- Hangs a robot arm's hand from its wrist servo, and carries the servo that rolls the hand.
- Datum: the wrist's level pitch axis; x forward, y up, in the plate's plane.
- Front face: a 25 mm round horn on the datum, with an 8 mm centring rim and four M2 bolts on a 16 mm circle at 45°.
- Back face: the roll servo on its side, output down at x = 0. Case x = −30.3 to 10.1, y = −55.5 to −18.8; ears 2.5 mm thick, y = −48 to −45.5, reaching x = −37.4 to 17.2.
- M3 clamp bolts at (14, −31) and (−41, −31); the second carries a 6 mm spacer as long as the case is wide, 20 mm.
- A stiffening strip, 8 × 25 × 4 mm, is glued to the back at x = 11 to 19, y = −28 to −3.
- Loads: 0.54 N m at stall about the pitch axis, and the same about the upright roll axis.
- Quantity: 1 a year.

One flat plate can do both jobs, so I rout it from 4 mm plywood: a lug on the pitch horn, and below it a 67 × 35 mm field for the roll servo. The lug reaches 13 mm up and back from the axis, just past the horn's 12.5 mm radius.

The back has a channel 40.6 mm wide for the case and a 2.7 mm slot for the ears, both 1.5 mm deep, so the servo can't slide or turn in the clamp. I rout them with a 2.5 mm cutter, as the one for the outline and the slit is too wide for the ear slot. The spacer gets a seat of the same depth, which brings its end level with the case.

A 3.2 mm slit, the width the cutter needs, separates lug and field up to a neck 9 mm wide. This is the weak place. At stall, roll twists it with 0.54 N m: 540 / (0.25 × 9 × 4²) = 15 MPa for the neck alone. With the strip behind it, the section is about 8 × 8 mm and the stress drops to some 5 MPa.

CAD program (CadQuery, mm):

```python
"""Wrist plate."""

import cadquery as cq

ROLL_DROP = 64.5  # from the wrist axis to the roll horn's face
PLY = 4
EDGE_R = 1  # eased corners
M2_HOLE, M3_HOLE = 2.2, 3.2
FIT = 0.2  # of a seat or pilot in plywood
SERVO_L = 40.4
SERVO_NOSE = 10.1  # from the axis to the nearer end
SERVO_MID = SERVO_NOSE - SERVO_L / 2
EAR_T = 2.5
HORN_FACE = 19
HORN_CIRCLE = 16
HORN_PILOT = 8
CENTRE_HOLE = HORN_PILOT + FIT
SEAT_DEPTH, SEAT_R = 1.5, 1.25  # a servo on its side lies in a channel for its case, crossed by a slot for its ears
SEAT_W, SEAT_SLOT = SERVO_L + FIT, EAR_T + FIT
RUN_OUT = 3  # of a channel or slot beyond the edge
WRIST_REAR, WRIST_FRONT, WRIST_TOP, WRIST_BOTTOM = -48, 19, -16, -51
LUG = 13  # from the wrist axis to the lug's top and back
LUG_OUTLINE = [(WRIST_FRONT, WRIST_TOP - LUG), (WRIST_FRONT, -2), (11, LUG), (-LUG, LUG), (-LUG, WRIST_TOP - LUG)]
LUG_R, LUG_NECK = 5, 10
LUG_SLIT = 3.2  # as wide as the router bit needs
WRIST_BOLTS = [(14, -31), (-41, -31)]  # the rear one, beyond the case, has a spacer as long as the case is wide
WRIST_SEAT_TOP = WRIST_TOP + 0.5  # the seat runs out into the slit
SPACER_D = 6

WRIST_POCKETS = [(SERVO_MID, (WRIST_SEAT_TOP + WRIST_BOTTOM - RUN_OUT) / 2, SEAT_W, WRIST_SEAT_TOP - WRIST_BOTTOM + RUN_OUT, SEAT_DEPTH),
                 ((WRIST_REAR + WRIST_FRONT) / 2, HORN_FACE - ROLL_DROP - EAR_T / 2, WRIST_FRONT - WRIST_REAR + 2 * RUN_OUT, SEAT_SLOT, SEAT_DEPTH)]


def rounded_block(x, y, length, width, height, radius):
    return (
        cq.Workplane("XY")
        .box(length, width, height, centered=(True, True, False))
        .edges("|Z")
        .fillet(radius)
        .translate((x, y, 0))
    )


def pocket(x, y, length, width, depth):
    return rounded_block(x, y, length, width, depth, SEAT_R)


def wrist_blank():
    return rounded_block(
        (WRIST_REAR + WRIST_FRONT) / 2,
        (WRIST_BOTTOM + WRIST_TOP) / 2,
        WRIST_FRONT - WRIST_REAR,
        WRIST_TOP - WRIST_BOTTOM,
        PLY,
        EDGE_R,
    )


slit = (
    cq.Workplane("XY")
    .moveTo(LUG_NECK - (WRIST_FRONT - WRIST_REAR) / 2, WRIST_TOP + LUG_SLIT / 2)
    .slot2D(WRIST_FRONT - WRIST_REAR, LUG_SLIT)
    .extrude(PLY)
)

plate = (
    cq.Workplane("XY")
    .polyline(LUG_OUTLINE)
    .close()
    .extrude(PLY)
    .edges("|Z and (not <Y)")
    .fillet(LUG_R)
    .union(wrist_blank())
    .cut(slit)
)
plate = plate.cut(cq.Workplane("XY").pushPoints(WRIST_BOLTS).circle(M3_HOLE / 2).extrude(PLY))

# horn holes
plate = plate.cut(cq.Workplane("XY").circle(CENTRE_HOLE / 2).extrude(PLY))
plate = plate.cut(cq.Workplane("XY").polarArray(HORN_CIRCLE / 2, 45, 360, 4).circle(M2_HOLE / 2).extrude(PLY))

for seat in WRIST_POCKETS:  # the seats of roll servo and spacer are in the back
    plate = plate.cut(pocket(*seat))
plate = plate.cut(
    cq.Workplane("XY").pushPoints([WRIST_BOLTS[1]]).circle((SPACER_D + FIT) / 2).extrude(SEAT_DEPTH)
)

result = plate
```
